Two places in a camera need a readable number: the top of a chip, 10.2 x 5.3 mm with its edges bevelled by 0.2 mm, and a clear strip of circuit board 5 mm deep and 20 mm long, between a connector and the board's edge. One label should serve both, lying wholly on the flat and staying put from -10 to +50 °C in filtered air, where it must shed no fibres. That makes 600 labels a year.

The chip is the tighter place. Inside its bevels the flat top measures 9.8 x 4.9 mm, so a 9 x 4 mm label leaves at least 0.4 mm all round for placing by hand, and no edge hangs over a bevel where it could lift. The same size fits the strip on the board, with 1 mm of its depth to spare.

White self-adhesive polyester, 0.1 mm thick, gives dark print good contrast. Unlike paper it has no fibres to shed, and it holds its size over the temperature range.

The outline is a plain rectangle, laser-cut from film, so 600 a year need no die.

The model, in build123d:

```python
"""Number label."""

from build123d import *

LABEL_T = 0.1
NUMBER_LABEL = (9, 4)
UP = (Align.CENTER, Align.CENTER, Align.MIN)
size = NUMBER_LABEL

with BuildPart() as label:
    Box(*size, LABEL_T, align=UP)

result = label.part
```
